In a machine that turns 24 vial caps at once, each spindle needs a toothed wheel that slips when its cap is closed to between 0.06 and 0.10 N m, clockwise from above, but never slips on opening. Measured up from the flat top of the spindle's 11 mm collar, the wheel runs on a 5.95 mm stem, drives a 2 mm cross pin, 10 mm long, at 1.5 mm, and carries a spring of 8.5 mm outside diameter at 12 mm, pressing 9.2 N at rest and 11.6 N after 2.5 mm of lift. Up to three greased 17-4PH wheels, module 0.7 with 18 teeth, stand 12.73 mm away with teeth from 2 to 21 mm; ours turns 1:1 with them, also when the spindle rises 6 mm, a jam can put 4.3 N m through it, and 1,440 are needed a year.

Gear and clutch are one piece, turned and hobbed from 42CrMo4, an unlike steel that is less likely to gall against 17-4PH.

Eighteen teeth of module 0.7 want 12.6 mm between centres, and the other 0.13 mm gives backlash. The teeth are 9 mm long. Raised by 6 + 2.5 mm they end at 20.5 mm, still in mesh. In a jam the tooth force is 4,300 / 6.3 = 683 N, and 683 / (9 x 0.7 x 0.31) gives 350 MPa, below yield.

A hub 3 mm high under the teeth holds the notch, 2.7 mm high over a pin that reaches 2.5 mm. Its square flank opens caps without slipping. Its 49° ramp, left by an 82° cutter, closes them: with 7° of greased friction, 11.6 N x 4 mm x tan 56° is 0.07 N m; wheels that also pass drive on may exceed 0.10 N m, so each is tested.

At 10.5 mm the hub is below the 10.85 mm tooth root, so the hob runs out freely, and it clears the neighbours' teeth by 0.48 mm.

The model, in FreeCAD:

```python
"""Clutch gear. Its notch drives the pin by a square flank to unscrew, and by a ramp to tighten."""

import FreeCAD as App
import Part
from FreeCAD import Vector
from math import acos, cos, degrees, radians, sin, tan

STEM_D = 6
MODULE = 0.7
TEETH = 18
HUB_D = 10.5
HUB_H = 3
GEAR_H = 12
GEAR_D = MODULE * (TEETH + 2)
NOTCH_W, NOTCH_H, RAMP = 2.4, 2.7, 49
UP = Vector(0, 0, 1)


def polar(radius, angle):
    return Vector(radius * cos(radians(angle)), radius * sin(radians(angle)), 0)


def toothed(z):
    """Involute gaps of 20 degrees, a tooth on +x."""
    pitch_r = MODULE * TEETH / 2
    base_r, root_r = pitch_r * cos(radians(20)), pitch_r - 1.25 * MODULE

    def flank(r):
        angle = acos(min(1, base_r / r))
        return polar(r, 90 / TEETH + degrees(tan(angle) - angle - tan(radians(20))) + 20)

    left = [flank(r) for r in (root_r, base_r, pitch_r, GEAR_D / 2)]
    right = [Vector(p.x, -p.y, 0) for p in left]
    next_tip = App.Rotation(UP, 360 / TEETH).multVec(right[3])

    # one gap and the tip of the tooth after it
    gap = Part.Wire([
        Part.Arc(right[3], right[2], right[1]).toShape(),
        Part.LineSegment(right[1], right[0]).toShape(),
        Part.LineSegment(right[0], left[0]).toShape(),
        Part.LineSegment(left[0], left[1]).toShape(),
        Part.Arc(left[1], left[2], left[3]).toShape(),
        Part.Arc(left[3], polar(GEAR_D / 2, 180 / TEETH), next_tip).toShape(),
    ])
    edges = []
    for k in range(TEETH):
        edges += gap.rotated(Vector(0, 0, 0), UP, 360 * (k + 0.5) / TEETH).Edges
    face = Part.Face(Part.Wire(edges))
    return face.translated(UP * z[0]).extrude(UP * (z[1] - z[0]))


half, run = NOTCH_W / 2, NOTCH_H / tan(radians(RAMP))

gear = toothed((HUB_H, GEAR_H)).fuse(Part.makeCylinder(HUB_D / 2, HUB_H))
gear = gear.cut(Part.makeCylinder(STEM_D / 2, GEAR_H))

for side in (1, -1):
    notch = Part.Face(Part.makePolygon([
        Vector(0, -side * half, 0),
        Vector(0, side * (half + run), 0),
        Vector(0, side * half, NOTCH_H),
        Vector(0, -side * half, NOTCH_H),
        Vector(0, -side * half, 0),
    ]))
    gear = gear.cut(notch.extrude(Vector(side * HUB_D, 0, 0)))

# where the ramps run out
gear = gear.cut([Part.makeCone(run, 0, NOTCH_H, Vector(0, y, 0)) for y in (-half, half)])

result = gear
Part.show(result)
```
